A servo motor's resolver, plugs and wiring loops need a hose-proof cover that also carries both cable sockets. From its seat on the rear shield, the contents reach 38 mm rearward and 33 mm from the axis; the shield offers a 69.97 mm spigot, 4.5 mm long with an O-ring, M3 threads on an 83 circle from 60° at quarter turns, and a 2.5 mm dowel standing 2.75 mm proud at (-37.4, 15.5). M4 screw heads, 7 mm across, sit on the same seat on an 84 circle from 32.5° and must stay clear. The two sockets have 21.6 mm square flanges with four M2.5 screws on a 16 mm square and an O-ring 14 mm across; they sit side by side on +x, 24 mm apart, with their faces no more than 55 mm from the axis. Each socket's leads come through a silicone bush, 7.6 mm across and 14 mm long, which lines their hole. The cover may reach 60 mm rearward, and service staff must be able to free it from its O-ring. We need 10,000 a year.

A deep cup with two flat socket faces suits die casting in A380. The wall is 2.6 mm with 1.5° of draft, and the cup is 41.5 mm long, which leaves 38.9 mm inside for contents 38 mm high.

The foot is 5.5 mm thick and has four lobes, each cut short beside an M4 head. Its 70 mm bore runs over the shield's spigot and squeezes the O-ring. Two M3 threads in the foot take two of the cover's own screws, which push it off that ring.

The socket pads are milled flat 44.5 mm from the axis. Each is a 15.6 mm ring under the O-ring, with four arms for the M2.5 threads, so little metal piles up. The pads' outer ears overhang screws at the foot; the room beneath them is left open so that a driver passes along the cup. A 7.5 mm hole through each pad takes the leads in their bush.

CAD program (CadQuery, mm):

```python
"""Rear cover."""

import math
import cadquery as cq

BOLT_CIRCLE = 100
BODY = 80
RECESS_R = 9
LOBE = BOLT_CIRCLE / 2 * math.cos(math.radians(45)) - RECESS_R
LOBE_R = 3.5
COVER_D, COVER_L, COVER_EDGE = 74.5, 41.5, 4
FOOT_T, FOOT_CUT = 5.5, 17.5
COVER_WALL = 2.6
COVER_CIRCLE, COVER_ANGLE = 83, 60
JACK_AT = (15.5, 37)  # two of the cover's screws, run into these threads, jack it off its O-ring
DOWEL_AT = (-37.4, 15.5)
DOWEL_HOLE = 2.6
DOWEL_DEPTH = 3.5
CLEARANCE = {3: 3.4, 4: 4.5}
PITCH = {2.5: 0.45, 3: 0.5, 4: 0.7, 5: 0.8}
STOCK = 0.5
DRAFT = 1.5
LEAD_IN = 0.5
COVER_BORE = 70
SPIGOT_L = 4.5
PAD_X, PAD_RING, PAD_ARM = 44.5, 15.6, 5.2
SOCKET_YS, SOCKET_Z = (12, -12), 19  # power, feedback
SOCKET_HOLES = 16
LEAD_HOLE = 7.5
PAD_TAP_L, PAD_DRILL_L = 6.2, 7.2
DRIVER_WAY = (39.3, 17.8)  # the pads' outer ears bridge the way to the screws in the foot
BUSH_L = 14


def lean(length, degrees=DRAFT):
    return length * math.tan(math.radians(degrees))


def polar(radius, degrees):
    return radius * math.cos(math.radians(degrees)), radius * math.sin(math.radians(degrees))


def turned(point, degrees):
    (x, y), (c, s) = point, polar(1, degrees)
    return x * c - y * s, x * s + y * c


def ring_of(radius, count, start=0):
    return [polar(radius, start + 360 * k / count) for k in range(count)]


COVER_SPOTS = ring_of(COVER_CIRCLE / 2, 4, COVER_ANGLE)
JACK_SPOTS = [JACK_AT, turned(JACK_AT, 180)]
SOCKET_SPOTS = [(y, SOCKET_Z) for y in SOCKET_YS]
PAD_SPOTS = [(y + j * SOCKET_HOLES / 2, SOCKET_Z + i * SOCKET_HOLES / 2) for y in SOCKET_YS for i in (-1, 1) for j in (-i, i)]


def round_piece(*corners):
    """A round piece, from half its section through (radius, z) corners."""
    return cq.Workplane("XZ").polyline(corners).close().revolve(360, (0, 0), (0, 1))


def blind_hole(d, depth, point=140):
    """A blind hole that runs from z = 0 toward -z."""
    return round_piece((0, 0), (d / 2, 0), (d / 2, -depth), (0, -depth - lean(d / 2, 90 - point / 2)))


def tapped_hole(size, thread, depth):
    return blind_hole(size - PITCH[size], depth).union(cq.Workplane().circle(size / 2).extrude(-thread))


COVER_CONTOUR = [(COVER_BORE / 2 + LEAD_IN, 0), (COVER_BORE / 2, LEAD_IN), (COVER_BORE / 2, SPIGOT_L + 0.3), (COVER_BORE / 2 - 1, SPIGOT_L + 1.3)]


def foot_lobes():
    """Four lobes, each cut short beside a corner screw."""
    lobe = (
        cq.Workplane("XY", origin=(BODY / 4 + 1, (FOOT_CUT - LOBE) / 2, -STOCK))
        .sketch()
        .rect(BODY / 2 - 2, LOBE + FOOT_CUT)
        .vertices()
        .fillet(LOBE_R)
        .finalize()
        .extrude(FOOT_T + STOCK, taper=DRAFT)
    )
    return [lobe.rotate((0, 0, 0), (0, 0, 1), 90 * k) for k in range(4)]


def driver_ways():
    """The room under the pads' outer ears, along the cup to the screws in the foot."""
    (x, y), size = DRIVER_WAY, BODY / 2
    return [
        cq.Workplane("XY", origin=(x - size / 2, side * (y + size / 2), -2 * STOCK))
        .sketch()
        .rect(size, size)
        .vertices()
        .fillet(1.5)
        .finalize()
        .extrude(COVER_L, taper=-0.8)
        for side in (-1, 1)
    ]


def pad_outline(plane, grow=0):
    """A sealing ring with four arms, rounded where they meet, all grown outward by the same amount."""
    ring, arm, reach = PAD_RING / 2 + grow, PAD_ARM / 2 + grow, SOCKET_HOLES / 2 * math.sqrt(2)
    # centre of the round between ring and arm, and the way from there to the round's middle
    y = PAD_ARM / 2 + 1
    x = math.sqrt((PAD_RING / 2 + 1) ** 2 - y**2)
    angle = math.degrees(math.atan2(y, x))
    dx, dy = polar(1 - grow, 135 - angle / 2)
    outline = plane.moveTo(*polar(ring, 45 - angle))
    for turn in (45, 135, 225, 315):
        outline = (
            outline.threePointArc(turned((x + dx, dy - y), turn), turned((x, -arm), turn))
            .lineTo(*turned((reach, -arm), turn))
            .threePointArc(turned((reach + arm, 0), turn), turned((reach, arm), turn))
            .lineTo(*turned((x, arm), turn))
            .threePointArc(turned((x + dx, y - dy), turn), polar(ring, turn + angle))
            .threePointArc(polar(ring, turn + 45), polar(ring, turn + 90 - angle))
        )
    return outline.close()


def socket_pad(y):
    """A sealing ring with four arms for the socket's screws."""
    top = pad_outline(cq.Workplane("ZY", origin=(PAD_X + STOCK, y, SOCKET_Z)))
    pad = pad_outline(top.workplane(offset=BUSH_L), lean(BUSH_L)).loft()
    for way in driver_ways():
        pad = pad.cut(way)
    return pad


def on_cup(edge):
    points = [edge.positionAt(t) for t in (0, 0.5, 1)]
    return all(abs(math.hypot(p.x, p.y) + lean(p.z + STOCK) - COVER_D / 2) < 0.01 for p in points)


def rear_cover_casting():
    outside, inside, floor = COVER_D / 2, COVER_D / 2 - COVER_WALL, COVER_L - COVER_WALL
    casting = cq.Workplane("XY", origin=(0, 0, -STOCK)).circle(outside).extrude(COVER_L + STOCK, taper=DRAFT)
    for lobe in foot_lobes():
        casting = casting.union(lobe)
    casting = casting.faces(">Z").edges().fillet(COVER_EDGE)
    # the foot's upper edge is rounded, and the foot blended into the cup
    casting = casting.edges().filter(lambda e: abs(e.Center().z - FOOT_T) < 0.01 and not on_cup(e)).fillet(0.8)
    casting = casting.edges().filter(lambda e: 0 < e.Center().z < FOOT_T + 0.01 and on_cup(e)).fillet(1)
    # pads for the sockets
    for y in SOCKET_YS:
        casting = casting.union(socket_pad(y))
    room = round_piece((0, -STOCK), (inside, -STOCK), (inside - lean(floor), floor), (0, floor))
    return casting.cut(room.faces(">Z").edges().fillet(COVER_EDGE - 2))


machined = cq.Workplane().box(BODY + PAD_X, 2 * BODY, 2 * COVER_L, centered=False).translate((-BODY, -BODY, 0))

cover = (
    rear_cover_casting()
    .intersect(machined)
    .cut(round_piece((0, COVER_CONTOUR[0][1]), *COVER_CONTOUR, (0, COVER_CONTOUR[-1][1])))
    .cut(cq.Workplane().pushPoints(COVER_SPOTS).circle(CLEARANCE[3] / 2).extrude(FOOT_T))
    .cut(cq.Workplane().pushPoints(JACK_SPOTS).circle(3 / 2).extrude(FOOT_T))
    .cut(blind_hole(DOWEL_HOLE, DOWEL_DEPTH).rotate((0, 0, 0), (1, 0, 0), 180).translate((*DOWEL_AT, 0)))
)

# lead holes and threads for the sockets
cover = cover.cut(
    cq.Workplane("YZ", origin=(PAD_X, 0, 0)).pushPoints(SOCKET_SPOTS).circle(LEAD_HOLE / 2).extrude(-PAD_X / 2)
)
pad_thread = tapped_hole(2.5, PAD_TAP_L, PAD_DRILL_L).rotate((0, 0, 0), (0, 1, 0), 90)
for y, z in PAD_SPOTS:
    cover = cover.cut(pad_thread.translate((PAD_X, y, z)))

result = cover
```
